Please design the filler between a kiosk's frame post and the rounded sheet corner that is screwed to it.

The post's face is 40 mm wide, flat and powder coated. The corner's leg lies parallel to it over a height of 1,850 mm. The gap is 3 mm on a true frame, but the welded frame may stray by up to 3 mm. Three tapping screws of 4.2 mm pull the leg to the post: one at mid-height and one 675 mm above and below it. From the screw line the leg reaches 9 mm to its free edge and 20 mm the other way. The filler must not show past that edge.

It is fitted before the sheet and must stay put meanwhile. It carries the screws' clamping force. The leg's screw holes are upright slots, 10.8 by 4.8, so the weight of the cabinet's front, about 60 kg on the six screws of its two corners, also passes through the fillers by friction. Cleaning water may reach them. Four per kiosk, 600 a year.

Without something solid under the screws, they would pull the sheet in and dent it. A full-length strip backs the leg over its whole height, where loose washers would fall out while the corner is being offered up.

Rigid PVC doesn't rust or swell, and is sawn from stock strip. The nominal thickness is 3. The fitter picks another strip, from 1 to 6, where the frame has come out differently, so the frame needs no machining.

At 16 wide and centred on the screws, the strip ends 8 from their line, 1 inside the leg's free edge. Its length of 1,850 matches the leg. The three holes are 6 across, which leaves 0.9 all round a 4.2 screw, so the strip needn't be placed exactly. It is stuck to the post beforehand.

The front's weight comes to about 100 N at each screw. With 1 N m left over from forming its thread, a screw clamps with about 1 / (0.25 x 0.0042) = 950 N, and at a friction of 0.2 that holds 190 N. PVC creeps under the screws, so some of this is lost in time. If the leg does slip, the ends of its slots come to rest on the screws after about 3 mm.

The part in CadQuery (millimetres):

```python
"""Post packer, drawn lying: its height runs along x from the middle, and its face on the post is z = 0."""

import cadquery as cq

SKIN_LOW = 150
SKIN_HIGH = 2000
PACKING = 3  # what the welded frame may stray: every sheet stands so far off it, on packers or seals
CORNER_SCREWS = (400, 1075, 1750)
PACKER_W = 16


def packer(length, holes):
    """Fills the gap under a row of screws; the fitter takes a strip of 1 to 6 as the frame has come out."""
    return (
        cq.Workplane("XY")
        .box(length, PACKER_W, PACKING, centered=(True, True, False))
        .pushPoints(holes)
        .circle(6 / 2)
        .cutThruAll()
    )


result = packer(SKIN_HIGH - SKIN_LOW, [(z - (SKIN_LOW + SKIN_HIGH) / 2, 0) for z in CORNER_SCREWS])
```
